- Catches and holds a drone's swinging arm, a 16 mm tube, when it is spread or stowed. No tools, no loose parts.
- It sits between two plates, 22 mm apart. Datum: the held tube's axis, midway between them.
- The tube swings in sideways, parallel to the plates, about a pivot 50.5 mm away along the tube (62 mm when stowed).
- M2.5 screws enter from both plates, 9.5 and 18.5 mm behind the tube's axis.
- Thrust presses the tube up with 88 N, square to the plates.
- Motor torque of 0.4 N m tries to swing the arm out.
- A hand on the arm must free it.
- Outdoors, damp, up to 40 °C. 24,000 a year.

Thrust and retention act at right angles, so separate features take them, in one moulding of PA6-GF30.

A rigid saddle, 7 mm wide, fills the 22 mm between the plates. Its jaws reach 4 mm past the tube's axis and flare at the mouth to guide the tube in. They take the 88 N and pass it straight to the plates.

Beside it, across a 1.2 mm slit, an 8 mm wide C spring holds the tube home. Its throat is 14.6 mm, so a passing tube spreads each lip by 0.7 mm. The C thins from 4.2 mm at the back to 1.9 mm beside the tube, so that it bends evenly. A link only 6 mm high ties it to the saddle.

The C spring lies on the pivot's side of the saddle, its middle 8.7 mm nearer the pivot, at 41.8 mm. The motor's torque amounts to 0.4 / 0.0418 = 9.6 N there. The spring should exceed that even when warm and damp, which is to be tested.

Four moulded-in brass inserts take the screws.

The part in build123d (millimetres):

```python
"""Arm clip."""

import math
from build123d import *

M25 = 2.5
INSERT_D, INSERT_L = 3.5, 4  # knurled M2.5 insert; it stands on a pin in the mould, and the melt fills its knurl
INSERT_PIN_L = 5  # the pin leaves room for the screw's tip
LEAD_IN = 0.3
DRAFT = 0.6
ARM_D = 16
ARM_SEAT = 16.05  # moulded seats for the 16 mm tube
PLATE_GAP = 22
CLIP_T, CLIP_BACK, CLIP_CORNER_R = 7, 22, 1
CLIP_SCREWS = (9.5, 18.5)
JAW_FLAT, JAW_TIP, JAW_LEAD = 1.5, 4, 0.7
CLIP_NOTCH_X, CLIP_NOTCH_H, CLIP_NOTCH_R = 12, 13, 4
CLIP_SLIT, CLIP_LINK_H = 1.2, 6
C_WIDTH, C_INSIDE_R, C_OUTSIDE_R, C_OFFSET = 8, 8.1, 10.2, 2.1  # it thins from back to lips, so that it bends evenly
CLIP_THROAT, LIP_R, LIP_PRELOAD, LIP_BLEND = 14.6, 1.2, 0.3, 1


def both_sides(half):
    """An outline that is symmetric about the first axis."""
    return [*half, *((x, -y) for x, y in reversed(half))]


def sharp_corners(sketch):
    """The vertices of a sketch at which two edges meet at an angle."""
    ends = [(e @ t, e % t) for e in sketch.edges() for t in (0, 1)]
    ways = lambda v: [way for at, way in ends if (at - Vector(v)).length < 1e-4]
    return [v for v in sketch.vertices() if len(ways(v)) == 2 and ways(v)[0].cross(ways(v)[1]).length > 0.01]


LIP_Z = CLIP_THROAT / 2 + LIP_R
LIP_X = math.sqrt((ARM_D / 2 + LIP_R) ** 2 - (LIP_Z + LIP_PRELOAD) ** 2)
C_Y = CLIP_T / 2 + CLIP_SLIT


def saddle_room():
    """The tube's seat with its lead-in, and the notch in the clip's back."""
    with BuildSketch(Plane.XZ) as room:
        Polygon(*reversed(both_sides([(0, ARM_SEAT / 2), (JAW_FLAT, ARM_SEAT / 2), (JAW_TIP, ARM_SEAT / 2 + JAW_LEAD)])), align=None)
        Circle(ARM_SEAT / 2)
        with Locations((-CLIP_NOTCH_X, 0)):
            RectangleRounded(CLIP_BACK, CLIP_NOTCH_H, CLIP_NOTCH_R, align=(Align.MAX, Align.CENTER))
    return room.sketch


def c_spring_profile():
    with BuildSketch(Plane.XZ) as profile:
        with Locations((-C_OFFSET, 0)):
            Circle(C_OUTSIDE_R)
        Circle(C_INSIDE_R, mode=Mode.SUBTRACT)
        split(bisect_by=Plane.YZ.offset(LIP_X), keep=Keep.BOTTOM)
        with Locations((LIP_X, LIP_Z), (LIP_X, -LIP_Z)):
            Circle(LIP_R)
        fillet(sharp_corners(profile), LIP_BLEND)
    return profile.sketch


with BuildPart() as clip:
    extrude(Pos(0, C_Y + C_WIDTH, 0) * c_spring_profile(), amount=C_WIDTH)
    with BuildSketch():
        with Locations((0, C_Y + C_WIDTH / 2)):
            Rectangle(2 * CLIP_BACK, C_WIDTH)
    extrude(amount=PLATE_GAP / 2, both=True, taper=DRAFT, mode=Mode.INTERSECT)
    with BuildSketch():
        with Locations((JAW_TIP, 0)):
            RectangleRounded(CLIP_BACK + JAW_TIP, CLIP_T, CLIP_CORNER_R, align=(Align.MAX, Align.CENTER))
    extrude(amount=PLATE_GAP / 2, both=True, taper=DRAFT)
    extrude(saddle_room(), amount=(CLIP_T + CLIP_SLIT) / 2, both=True, mode=Mode.SUBTRACT)
    with Locations((-C_INSIDE_R, C_Y - CLIP_SLIT / 2, 0)):
        Box(CLIP_NOTCH_X - C_INSIDE_R - LEAD_IN, 2 * CLIP_SLIT, CLIP_LINK_H, align=(Align.MAX, Align.CENTER, Align.CENTER))
    with Locations(Plane.XY.offset(PLATE_GAP / 2), Plane.XY.rotated((180, 0, 0)).offset(PLATE_GAP / 2)):
        with Locations(*((-x, 0) for x in CLIP_SCREWS)):
            CounterBoreHole(M25 / 2, INSERT_D / 2, INSERT_L, INSERT_PIN_L)

result = clip.part
```
